This leaf closes the right half of a hotel robot's lower cabinet and forms part of its body. 1,000 a year.

Datum: floor, under the robot's middle; x right, y forward, z up.

- The outer face follows |x/a|^n + |y/b|^n = 1. At z = 330, 400, 470, 540, 610, 680 and 750: a = 264, 247, 231, 217, 208, 203, 203; b = 260, 255, 251, 247, 245, 244, 244; n = 2.0, 2.15, 2.5, 3.1, 3.7, 4.0, 4.0.
- Neighbours: the left leaf at x = -1, a side seal ending at y = 162, the base at z = 356, the upper leaf at z = 695, and behind the top edge a rubber stop from x = -50 to 50, which reaches forward to y = 240 and down to z = 689.
- A bracket holds it by M4 screws at x = 28 and 92, z = 448 and 528, on the plane y = 222.
- A guest may pull forward with 150 N at the top edge.
- Staff must be able to push it open by hand once unlocked.

A double-curved visible panel at this volume is a moulding: ABS, 3 mm thick, painted. It runs from z = 358 to 693 and stops 2 mm short of the seal and of the other leaf.

The trouble is that all four screws sit at about mid-height or lower. A pull at the top bends the leaf above the upper pair with 150 N x 165 mm = 25 N m, too much for a bare 3 mm wall. So a pair of deep ribs flanks each column of bosses and runs on nearly to the top. They are 1.4 mm thick at the edge and 7.4 mm apart, and taper by 7 mm toward the free end, where the moment fades. I estimate 26 MPa in them and 8 mm of give, both to be tested. ABS yields at about 42 MPa, and a sharp corner between rib and boss would see 54 MPa at the full pull, some 12 MPa over it, and might crack. So the gap between the two ribs ends at each boss in a round hollow of 3 mm radius. Even a 1 mm radius would hold the corner to about 1.4 times the stress in the ribs, some 36 MPa; the hollow should do no worse, which the test must confirm. On their outer sides the ribs meet the bosses at so flat an angle, about 20 degrees, that a 1 mm radius would add only some 0.02 mm there.

The bosses take heat-set M4 inserts and reach the bracket's plane; the ribs stop 0.5 mm short, so only the bosses bear. A 70 mm long rib outside, 7 mm high near the middle seam, gives the hand a hold.

The model, in build123d:

```python
"""Lower right door."""

import functools
import math
from build123d import *

WALL = 3.0
RIB_T = 1.4
RIB_DRAFT = 0.55
SEAM_Z = 356
BODY_ROWS = [
    (330, 264, 261, 260, 2.0, 2.0),
    (400, 247, 260, 255, 2.2, 2.15),
    (470, 231, 258, 251, 2.9, 2.5),
    (540, 217, 255, 247, 4.0, 3.1),
    (610, 208, 251, 245, 6.2, 3.7),
    (680, 203, 249, 244, 8.5, 4.0),
    (750, 203, 249, 244, 9.0, 4.0),
    (820, 206, 253, 245, 9.2, 4.0),
    (890, 211, 260, 247, 9.5, 4.0),
    (960, 214, 264, 249, 9.8, 4.0),
    (1030, 215, 265, 249, 10.0, 4.0),
]
BODY_Z = SEAM_Z + 1
DOOR_Y = 155  # where the side shells end; the seal and a gap follow, then the leaf
DOOR_GAP = 2
SEAL_W = 7
LEAF_Y = DOOR_Y + SEAL_W + DOOR_GAP
GRIP_X, GRIP_H, GRIP_L, GRIP_ZS = 12, 7, 70, (610, 770)  # once unlocked, the leaves can be pushed open by these ribs
BASE_PLATE_Z, BASE_PLATE_T, TOP_PLATE_T = 97, 9.53, 4.76  # steel below and aluminium above, which keeps the weight low
PILLAR_L = 177
FLOOR_Z = BASE_PLATE_Z + BASE_PLATE_T
TOP_PLATE_Z = FLOOR_Z + PILLAR_L
CHASSIS_Z = TOP_PLATE_Z + TOP_PLATE_T
STANDOFF_L = 105
DECK_T = 4.76
DECK_Z = CHASSIS_Z + STANDOFF_L + DECK_T  # the lower deck's top
LOWER_DOOR_ZS = (BODY_Z + 1, 693)
LEAF_BOSS_XS, LEAF_BOSS_RISES, LEAF_BOSS_Y = (28, 92), (50, 130), 222  # rises: from the lower deck's top
LEAF_RIB_PITCH, LEAF_RIB_Y, LEAF_RIB_TAPER = 7.4, LEAF_BOSS_Y + 0.5, 8  # a pair of ribs flanks each row of bosses, nearly to their ends
SADDLE_REACH = 8  # from a boss's axis to the middle of the round hollow beside it
BOSS_WALL = 2.2
INSERT_D = 5
INSERT_L = 6
UP = (0, 0, 1)
FRONT = (0, 1, 0)


def tan(degrees):
    return math.tan(math.radians(degrees))


def along(table, x):
    """Straight interpolation in a table whose rows start with x."""
    a, b = next(((a, b) for a, b in zip(table, table[1:]) if x <= b[0]), table[-2:])
    return [u + (v - u) * (x - a[0]) / (b[0] - a[0]) for u, v in zip(a[1:], b[1:])]


def box(x0, x1, y0, y1, z0, z1):
    return Solid.make_box(x1 - x0, y1 - y0, z1 - z0, Plane((x0, y0, z0)))


def cone(point, way, d0, d1, length):
    plane = Plane(origin=point, z_dir=way)
    return Solid.make_cylinder(d0 / 2, length, plane) if d0 == d1 else Solid.make_cone(d0 / 2, d1 / 2, length, plane)


def outline(corners, radii=0, plane=Plane.XY):
    """A polygon with rounded corners, as a face on a plane."""
    points = [Vector(p) for p in corners]
    radii = radii if isinstance(radii, (tuple, list)) else [radii] * len(points)
    edges, ends = [], []
    for before, here, after, radius in zip(points[-1:] + points, points, points[1:] + points[:1], radii):
        u, v = (before - here).normalized(), (after - here).normalized()
        half = math.acos(u.dot(v)) / 2
        start, end = here + u * (radius / math.tan(half)), here + v * (radius / math.tan(half))
        crown = here + (u + v).normalized() * (radius / math.sin(half) - radius)
        ends.append((start, end, Edge.make_three_point_arc(start, crown, end) if radius else None))
    for (_, end, arc), (start, _, _) in zip(ends, ends[1:] + ends[:1]):
        edges += [arc, Edge.make_line(end, start)] if arc else [Edge.make_line(end, start)]
    return plane * Face(Wire(edges))


def corners(w, h, x=0, y=0):
    return [(x - w / 2, y - h / 2), (x + w / 2, y - h / 2), (x + w / 2, y + h / 2), (x - w / 2, y + h / 2)]


def blend(*faces, ruled=True):
    return Solid.make_loft([f.outer_wire() for f in faces], ruled)


def from_side(points, radii=0, x0=-300, x1=300):
    """An outline (y, z), drawn across the robot."""
    return Solid.extrude(outline(points, radii, Plane.YZ.offset(x0)), (x1 - x0, 0, 0))


def boss(point, way, length, bore=INSERT_D, seat=INSERT_L, flare=0.0):
    """A drafted, cored boss from its free end toward a wall, with a seat for an insert or a magnet."""
    taper = 2 * tan(0.8)
    hole = cone(point, way, bore + flare, bore, seat).fuse(cone(Vector(point) + Vector(way) * seat, way, bore, bore - (length - seat) * taper, length - seat))
    return cone(point, way, bore + 2 * BOSS_WALL, bore + 2 * BOSS_WALL + length * taper, length).cut(hole)


def rib(point, way, run, length, depth, thickness=RIB_T):
    """A drafted blade, from the middle of its free edge toward a wall; that edge lies along run."""
    plane, spread = Plane(origin=point, z_dir=way, x_dir=run), 2 * depth * tan(RIB_DRAFT)
    return blend(outline(corners(length, thickness), 0, plane), outline(corners(length + spread, thickness + spread), 0, plane.offset(depth)))


def waist(z, half, rear, front, full_rear, full_front, inset=0.0):
    """The body's outline at one height: two superellipses."""
    points = []
    for k in range(60):
        s, c = math.sin(math.radians(6 * k)), -math.cos(math.radians(6 * k))
        reach, n = (rear, full_rear) if c < 0 else (front, full_front)
        r = (abs(s) ** n + abs(c) ** n) ** (-1 / n)
        normal = Vector(math.copysign(abs(s) ** (n - 1), s) / half, math.copysign(abs(c) ** (n - 1), c) / reach).normalized()
        points.append(Vector(half * r * s, reach * r * c, z) - normal * inset)
    return Wire(Edge.make_spline(points, periodic=True, parameters=list(range(61))))


@functools.cache
def skin(inset=0.0):
    """The waisted body, or the room that lies so far inside it."""
    return Solid.make_loft([waist(*row, inset) for row in BODY_ROWS])


def skin_y(x, z, side, inset=0.0):
    half, rear, front, full_rear, full_front = along(BODY_ROWS, z)
    reach, n = (rear, full_rear) if side < 0 else (front, full_front)
    return side * (reach - inset) * (1 - abs(x / (half - inset)) ** n) ** (1 / n)


def ribbed(ribs, bosses, way, room):
    """Ribs on the skin's inside that leave this room free, and run into the bosses."""
    cores = [cone(Vector(p) - Vector(way) * 5, way, INSERT_D + BOSS_WALL, INSERT_D + BOSS_WALL, 70) for p in bosses]
    return [boss(p, way, 50) for p in bosses] + [blade.cut(room, *cores) for blade in ribs]


def front_panel(x0, y0, z0, z1, bosses, ribs=(), room=None):
    """A piece of the body's front, with ribs and bosses for inserts toward the inside."""
    with BuildPart() as panel:
        add(skin())
        add(box(x0, 300, y0, 300, z0, z1), mode=Mode.INTERSECT)
        add(skin(WALL).cut(*ribbed(ribs, bosses, FRONT, room)), mode=Mode.SUBTRACT)
    return panel.part


def saddle(x, z, start, end):
    """It fills the sharp corners between a boss and its pair of ribs, from start to end along them, up to a round hollow."""
    depth, hollow = 40, LEAF_RIB_PITCH - RIB_T + 0.1  # the hollow runs out just inside the ribs
    hollows = [cone((x, LEAF_RIB_Y, z + s * SADDLE_REACH), FRONT, hollow, hollow - 2 * depth * tan(RIB_DRAFT), depth) for s in (-1, 1)]
    return rib((x, LEAF_RIB_Y, z + (start + end) / 2), FRONT, UP, abs(end - start), depth, LEAF_RIB_PITCH).cut(*hollows)


def leaf(heights, boss_zs, rib_end, grip_z):
    """Its ribs run from boss to boss, and taper on toward its free end."""
    ribs = [rib((x + s * LEAF_RIB_PITCH / 2, LEAF_RIB_Y, (boss_zs[0] + rib_end) / 2), FRONT, UP, abs(rib_end - boss_zs[0]), 40) for x in LEAF_BOSS_XS for s in (-1, 1)]
    reach = math.copysign(SADDLE_REACH, rib_end - boss_zs[1])
    saddles = [saddle(x, z, start, reach) for x in LEAF_BOSS_XS for z, start in zip(boss_zs, (reach / 8, -reach))]  # the ribs begin at the first boss, and pass the second
    knee, tip = [z + math.copysign(15, rib_end - boss_zs[1]) for z in (boss_zs[1], rib_end)]
    taper = from_side([(LEAF_BOSS_Y, knee), (LEAF_RIB_Y + LEAF_RIB_TAPER, tip), (LEAF_BOSS_Y, tip)])
    grip = lambda length, width, height: outline(corners(width, length, GRIP_X, grip_z), 0.45 * width, Plane.XZ.offset(-skin_y(GRIP_X, grip_z, 1) - height))
    with BuildPart() as door:
        add(front_panel(DOOR_GAP / 2, LEAF_Y, *heights, [(x, LEAF_BOSS_Y, z) for x in LEAF_BOSS_XS for z in boss_zs], ribs + saddles, taper))
        add(blend(grip(GRIP_L, 3, -WALL / 2), grip(GRIP_L - 3 * GRIP_H, 2, GRIP_H)))
    return door.part


@functools.cache
def make_lower_right_door():
    return leaf(LOWER_DOOR_ZS, [DECK_Z + rise for rise in LEAF_BOSS_RISES], LOWER_DOOR_ZS[1] - 15, GRIP_ZS[0])


result = make_lower_right_door()
```
